This part gathers the 380 A of a fuel cell stack from its steel end sheet and hands it to a busbar. Allow at most 3 A/mm² on the way to the joint.

Sizes are in mm from the middle of the contact face: u across, v up, z toward the cells. The current arrives over a field of 266 x 127.5, whose middle is at v 4, pressed on with about 1 MPa. Seals round the fluid passages begin at u 166 on both sides. An insulating plate backs the part and can be recessed for it.

The busbar is 50 wide and lies level above the cells, centred on u 95, from z 6 onward, with its underside at v 82.3. Two M6 screws come from above at u 82 and 108, z 19, and no tool reaches beneath. The cells' edges, with their insulating film, reach v 75.5. The pack slides lengthwise into a tunnel whose roof is at v 84. The air can be damp. 1,000 a year.

Copper carries the current in the least section, and one sheet, laser cut and bent, avoids a joint between plate and tab. It is gilded, since bare copper would tarnish in damp air and the contact resistance would rise.

The plate is 270 x 138 mm, so it covers the whole field and stays 31 mm away from the seals at each side. It is 2.28 mm thick.

The tab is 70 mm wide: 70 x 2.28 = 160 mm², or 2.4 A/mm². At the busbar's width of 50 mm it would be 3.3, over the limit. It folds over the cells with an inside radius of 2.5 mm, a little more than the thickness. Left upright, it would hit the tunnel's roof as the pack slides in.

Two holes of 8.7 mm take clinch nuts, because nobody can hold a nut from below. The tab's underside is at v 80, so nuts 4 mm high clear the film by 0.5 mm.

The part in CadQuery (millimetres):

```python
"""Front collector."""

import cadquery as cq

PACK_Z = 99
COLLECTOR_W = 270
COLLECTOR_H = 138
COLLECTOR_T = 2.28
COLLECTOR_R = 6
BUS_Y = 95
TAB_W, TAB_L, TAB_Z, TAB_R = 70, 32, 179, 2.5
LAP, LAP_PITCH, CLINCH_HOLE = 26, 26, 8.7


def bent_strip(plane, first, second, thickness, radius):
    """The side view of a square bend: its inside corner is the origin, and its legs run along +x and -y."""
    return (
        cq.Workplane(plane)
        .moveTo(first, 0)
        .lineTo(radius, 0)
        .tangentArcPoint((-radius, -radius))
        .lineTo(0, -second)
        .lineTo(-thickness, -second)
        .lineTo(-thickness, -radius)
        .tangentArcPoint((radius + thickness, radius + thickness))
        .lineTo(first, thickness)
        .close()
    )


hand = 1

rise = TAB_Z - PACK_Z
plate = (
    cq.Workplane("XY")
    .rect(COLLECTOR_W, COLLECTOR_H)
    .extrude(-COLLECTOR_T)
    .edges("|Z")
    .fillet(COLLECTOR_R)
)

side = cq.Plane(origin=(hand * BUS_Y, rise, 0), xDir=(0, 0, 1), normal=(-1, 0, 0))
tab = bent_strip(side, TAB_L, rise, COLLECTOR_T, TAB_R).extrude(TAB_W / 2, both=True)

holes = (
    cq.Workplane(cq.Plane(origin=(hand * BUS_Y, rise, TAB_L - LAP / 2), xDir=(1, 0, 0), normal=(0, 1, 0)))
    .rarray(LAP_PITCH, 1, 2, 1)
    .circle(CLINCH_HOLE / 2)
    .extrude(COLLECTOR_T)
)

result = plate.union(tab).cut(holes)
```
